The removable battery of a toy drone needs an upper housing that is also the craft's tail. Datum: floor, mid-craft; y to the nose.

- Slides forward into a tunnel 28.6 wide, from rails at z 27.1 to a roof at z 36.7; stop at y 17.05.
- A sprung latch bar, free for 11 mm across, rests with its front edge at y −38.2 on the roof's level. It must hold in flight and give way to a pull by hand.
- Canopy: ends at y −41, 38.8 wide, crown at z 48.1; the tail continues it.
- Cell: 25 × 40 × 6.5, top at z 35, may swell by 0.6.
- Contacts, 7.4 × 5, tops z 35.6, at (±6.3, 13.45); spring leaves, 2.4 wide, reach them from the front at x ±7.
- Tray closes it from below: 3 mm hooks at y −33 and 12.4, catching at z 34.1; 1.4 screw at (0, −38.5), from z 29.3.
- Upright charge board at y −43, top z 40.5; its plug pushes up.
- 200,000 a year.

A child pulls on the tail, so the tail cap and the cell's box are one piece and the pull goes straight to the latch. It is an ABS moulding with 0.9 mm walls, open below for the tray. Two slides form the side windows for the tray's hooks.

A ridge, 10 mm wide and 1 high, stands on the roof. Its rear face is at 45°, so it holds the bar but lifts it when pulled. The front face slopes at only 25° and makes pushing in easier.

The box is 28.2 mm wide, 0.2 clear on each side. Its nose is bevelled on top, cut at the corners and ramped 1 in 3 underneath, so it finds the tunnel.

The roof's inside is at z 35.6, which leaves the cell its 0.6 mm to swell. Two windows, open to the nose, let the leaves in. Low fences with flared edges guide the contacts home as the tray closes. Two ribs in the cap bear on the charge board's top edge against the plug's push.

The part in build123d (millimetres):

```python
"""Battery cover."""

import functools
import math
from bisect import bisect
from itertools import accumulate
from build123d import *

THIN = 0.9
DRAFT = 1
PLAY = 0.1
PILOT_D = 1.1
BOSS_D = 3.2
SEAM, BELT, CAP_Y, NOSE_Y, NOSE_LEAN = 27, 3, -41, 59.4, 10  # the belt is the upright band over the seam
HULL = [(-47, 18.7, 46.4, 17), (-41, 19.4, 48.1, 15), (-25, 19.8, 50, 11.5), (0, 20, 51.5, 9), (25, 19.9, 50.6, 9), (40, 18.9, 48, 9),
        (48, 16.3, 44.4, 9.7), (54, 12.1, 39.2, 11.5), (57.5, 8.6, 34.9, 14.8), (60.5, 5, 30.6, 20.5)]
HULL_FULLNESS, TAIL = {1: 2.1, -1: 3.4}, (11.3, 0.65, 1)  # above and below the seam; the tail's length and bluntness in plan and height
CELL_T = 6.5
TAPE_T = 0.5
SWELL = 0.6
CASE_HALF = 14.1
CASE_NOSE = 17
CASE_RAMP, NOSE_CORNER, NOSE_BEVEL = (3, 1), 1.2, 0.8  # lead-ins under, beside and over the battery's nose
CASE_Z = SEAM + PLAY
TRAY_FLOOR = CASE_Z + THIN
CASE_ROOF = TRAY_FLOOR + TAPE_T + CELL_T + SWELL
CASE_TOP = CASE_ROOF + THIN
TRAY_NOSE = CASE_NOSE - THIN - 0.15
HOOK_YS = (-33, 12.4)
HOOK_W = 3
HOOK_Z = 34.1
CASE_SCREW, CASE_SCREW_Z = (0, -38.5), CASE_Z + 1.3
STRINGER = (7, 11)
LATCH_Y = -38.3
LATCH_STRAP = 5.5
RIDGE_H = 1
LATCH_IN, LATCH_OUT = 25, 45  # degrees; the two straps lift 0.8 with 3 N, and the battery leaves with 7 to 16 N at a friction of 0.2 to 0.6
CONTACT_X = 7
PAD_X, PAD_W, PAD_H, PAD_T, WINDOW_W = 6.3, 5, 7.4, 0.3, 4.4
FENCE_H, FENCE_FLARE = 0.9, 35  # round each contact; degrees of its lead-in
PAD_Y = TRAY_NOSE - PAD_W / 2
CHARGE_H = 12.5
CHARGE_T = 0.6
CHARGE_Y = -42.7
ALONG_Y = Plane(origin=(0, 0, 0), x_dir=(0, 1, 0), z_dir=(0, 0, 1))


def tan(degrees):
    return math.tan(math.radians(degrees))


def discs(z, d, places=((0, 0),)):
    with BuildSketch(Plane.XY.offset(z)) as sketch:
        with Locations(*places):
            Circle(d / 2)
    return sketch.sketch


def panels(z, *boxes):
    """Rectangles at height z, each given as x0, x1, y0, y1."""
    with BuildSketch(Plane.XY.offset(z)) as sketch:
        for x0, x1, y0, y1 in boxes:
            with Locations(((x0 + x1) / 2, (y0 + y1) / 2)):
                Rectangle(abs(x1 - x0), abs(y1 - y0))
    return sketch.sketch


def outline(plane, *corners):
    with BuildSketch(plane) as sketch:
        with BuildLine():
            Polyline(*corners, close=True)
        make_face()
    return sketch.sketch


def even(rows, count):
    """Rows at even steps, on curves that pass through the given rows and never overshoot them."""
    steps = [math.hypot(b[0] - a[0], max(abs(v - u) for u, v in zip(a[1:3], b[1:3]))) for a, b in zip(rows, rows[1:])]
    rates = [[(v - u) / h for u, v in zip(a, b)] for a, b, h in zip(rows, rows[1:], steps)]
    slopes = [rates[0], *([2 * p * q / (p + q) if p * q > 0 else 0 for p, q in zip(a, b)] for a, b in zip(rates, rates[1:])), rates[-1]]
    out = []
    for i in range(count):
        s, k = i * sum(steps) / (count - 1), 0
        while k < len(steps) - 1 and s > steps[k]:
            s, k = s - steps[k], k + 1
        t, h = s / steps[k], steps[k]
        out.append([(1 + 2 * t) * (1 - t) ** 2 * a + t * (1 - t) ** 2 * h * p + t * t * (3 - 2 * t) * b + t * t * (t - 1) * h * q
                    for a, b, p, q in zip(rows[k], rows[k + 1], slopes[k], slopes[k + 1])])
    return out


def steepness(rows, k, column):
    """How much wider than a wall is thick it lies across the rows, where that column slopes."""
    near = rows[max(k - 1, 0):k + 2]
    return max(math.hypot(1, (b[column] - a[column]) / (b[0] - a[0])) for a, b in zip(near, near[1:]))


def arch(x, half, high, fullness, base, draft=1.5, belt=0, flank=0, crown=0):
    """A half section across x, standing on (or hanging from) base. Fullness 2 is an ellipse, 4 nearly square. A belt is an upright band at its foot, which ends in a crease.
    With the wall's thickness at flank and crown it is the room inside, which reaches a little past the base."""
    lean = min(tan(draft) * abs(high), 0.6 * half)
    turns = [k * math.pi / 400 for k in range(401)]
    rise = [math.sin(t) ** (2 / fullness) if 0 < k < 400 else 0 for k, t in enumerate(turns)]
    fine = [Vector(x, (half - lean * r) * math.copysign(abs(math.cos(t)) ** (2 / fullness), math.cos(t)), base + high * r) for t, r in zip(turns, rise)]
    if flank:
        steps = [(b - a) * math.copysign(1, high) for a, b in zip(fine[:1] + fine, fine[1:] + fine[-1:])]
        fine = [point + Vector(0, -flank**2 * step.Z, crown**2 * step.Y) / math.hypot(flank * step.Z, crown * step.Y) for point, step in zip(fine, steps)]
        past = [Vector(0, way * lean, -high).normalized() * 0.4 for way in (1, -1)]
        fine = [fine[0] + past[0], *fine, fine[-1] + past[1]]
    run = [0, *accumulate((b - a).length for a, b in zip(fine, fine[1:]))]
    spots = [(bisect(run, s := run[-1] * k / 12) - 1, s) for k in range(1, 12)]
    points = [fine[0], *(fine[i] + (fine[i + 1] - fine[i]) * ((s - run[i]) / (run[i + 1] - run[i])) for i, s in spots), fine[-1]]
    ways = [Vector(0, -lean, way * high).normalized() * (run[-1] / 12) for way in (1, -1)]
    curve = Edge.make_spline(points, ways, parameters=list(range(13)), scale=False)
    if not belt:
        return Wire([curve, Edge.make_line(points[-1], points[0])])
    band = belt * math.tanh(high / 6)
    share = run[bisect(rise[:200], 1.07 * band / high)] / run[-1]
    dome, foot = curve.trim(share, 1 - share), half - band * tan(draft) * 0.7
    corners = [dome @ 1, Vector(x, -foot, base + band), points[-1], points[0], Vector(x, foot, base + band), dome @ 0]
    return Wire([dome, *(Edge.make_line(a, b) for a, b in zip(corners, corners[1:]))])


def half_body(rows, base, side, wall, dome, way, at=Plane.XY, belt=0):
    """A smooth half shell's solid through rows of x, half width, height and fullness, closed by a dome at its first (way -1) or last row. With a wall it is the room inside."""
    rows = [(*row, wall * steepness(rows, k, 1), wall * steepness(rows, k, 2)) for k, row in enumerate(rows)][::way]
    (x, half, high, n, flank, crown), (depth, plan, height) = rows[-1], dome
    rows += [(x + way * (depth - wall) * math.sqrt(1 - f * f), half * f**plan, high * f**height, n, flank * f**plan, crown * f**height)
             for f in (0.97, 0.93, 0.87, 0.8, 0.7, 0.6, 0.5, 0.4, 0.3, 0.2, 0.14)]
    rows = even(rows[::way], 32)
    return Solid.make_loft([at * arch(x, half, side * high, n, base, 1.5 * min(steepness(rows, k, 1), 4), belt, flank, crown) for k, (x, half, high, n, flank, crown) in enumerate(rows)])


@functools.cache
def hull(side, wall=0):
    """The fuselage above (1) or below (-1) its seam, with the flat on its nose."""
    rows = [(y, half, crown - SEAM if side > 0 else SEAM - belly, HULL_FULLNESS[side]) for y, half, crown, belly in HULL]
    with BuildPart() as body:
        add(half_body(rows, SEAM, side, wall, TAIL, -1, ALONG_Y, BELT if side > 0 and not wall else 0))
        split(bisect_by=Plane((0, NOSE_Y - wall, SEAM), z_dir=(0, -1, -side * tan(NOSE_LEAN))))
    return body.part


def hook_windows():
    with BuildPart() as windows:
        with BuildSketch(Plane.YZ):
            with Locations(*[(y, HOOK_Z + 0.6) for y in HOOK_YS]):
                Rectangle(HOOK_W + 0.4, 1.4)
        extrude(amount=CASE_HALF + 2, both=True)
    return windows.part


def contact_windows():
    """Open to the nose, so that the bay's leaves wipe onto the contacts from above and don't push the battery out."""
    with BuildPart() as windows:
        extrude(panels(CASE_ROOF, *[(x - WINDOW_W / 2, x + WINDOW_W / 2, PAD_Y - PAD_W / 2 + 0.2, CASE_NOSE + 1) for x in (CONTACT_X, -CONTACT_X)]), 2, taper=-DRAFT)
    return windows.part


def contact_seats(z, grow):
    return panels(z, *[(x - PAD_H / 2 - grow, x + PAD_H / 2 + grow, PAD_Y - PAD_W / 2 - grow, CASE_NOSE - 0.5) for x in (PAD_X, -PAD_X)])


def case_plan(inset, tail):
    half, nose, corner = CASE_HALF - inset, CASE_NOSE - inset, NOSE_CORNER - 0.55 * inset
    return [(-half, tail), (half, tail), (half, nose - corner), (half - corner, nose), (corner - half, nose), (-half, nose - corner)]


CASE_RAMP_PLANE = Plane((0, CASE_NOSE - CASE_RAMP[0], CASE_Z), z_dir=(0, -CASE_RAMP[1], CASE_RAMP[0]))


@functools.cache
def battery_body(wall=0):
    """The tail cap and the cell's box in one; with a wall, their room."""
    with BuildPart() as body:
        add(hull(1, wall))
        split(bisect_by=Plane((0, CAP_Y - PLAY - wall, SEAM), z_dir=(0, 1, tan(0.6))), keep=Keep.BOTTOM)
        extrude(outline(Plane.XY.offset(SEAM), *case_plan(wall, CAP_Y - 3)), CASE_TOP - wall - SEAM, taper=DRAFT / 2)
    return body.part


crest = LATCH_Y + RIDGE_H / tan(LATCH_OUT)
ridge = [(LATCH_Y, CASE_TOP), (crest, CASE_TOP + RIDGE_H), (crest + 0.5, CASE_TOP + RIDGE_H), (crest + 0.5 + RIDGE_H / tan(LATCH_IN), CASE_TOP)]
with BuildPart() as room:
    add(battery_body(THIN))
    extrude(discs(CASE_SCREW_Z + THIN, BOSS_D, [CASE_SCREW]), 7, taper=-DRAFT / 2, mode=Mode.SUBTRACT)
    ribs = [(x - THIN / 2, x + THIN / 2, CHARGE_Y - CHARGE_T - 0.8, CAP_Y) for x in (-5, 5)]
    extrude(panels(TRAY_FLOOR + CHARGE_H + PLAY, *ribs), 8, taper=-DRAFT * 0.6, mode=Mode.SUBTRACT)  # these bear the charge board against the plug's push
with BuildPart() as fences:  # round the contacts
    extrude(contact_seats(CASE_ROOF, PLAY + THIN), -FENCE_H)
    extrude(contact_seats(CASE_ROOF, PLAY), -FENCE_H, mode=Mode.SUBTRACT)
    extrude(contact_seats(CASE_ROOF - PAD_T, PLAY), PAD_T - FENCE_H, taper=-FENCE_FLARE, mode=Mode.SUBTRACT)  # leads each contact in as the tray closes
with BuildPart() as cover:
    add(battery_body())
    add(room.part, mode=Mode.SUBTRACT)
    split(bisect_by=Plane.XY.offset(CASE_Z))
    split(bisect_by=CASE_RAMP_PLANE)  # lifts the nose onto its rails
    extrude(outline(Plane.YZ, (CASE_NOSE - NOSE_BEVEL - 0.2, CASE_TOP + 0.2), (CASE_NOSE + 1, CASE_TOP + 0.2), (CASE_NOSE + 1, CASE_TOP - NOSE_BEVEL - 1)), CASE_HALF, both=True, mode=Mode.SUBTRACT)
    add([hook_windows(), contact_windows()], mode=Mode.SUBTRACT)
    add(fences.part)
    extrude(discs(CASE_SCREW_Z, PILOT_D, [CASE_SCREW]), CASE_ROOF - 0.5 - CASE_SCREW_Z, mode=Mode.SUBTRACT)
    extrude(outline(Plane.YZ, *ridge), STRINGER[1] - LATCH_STRAP - 0.5, both=True)  # for the latch

result = cover.part
```
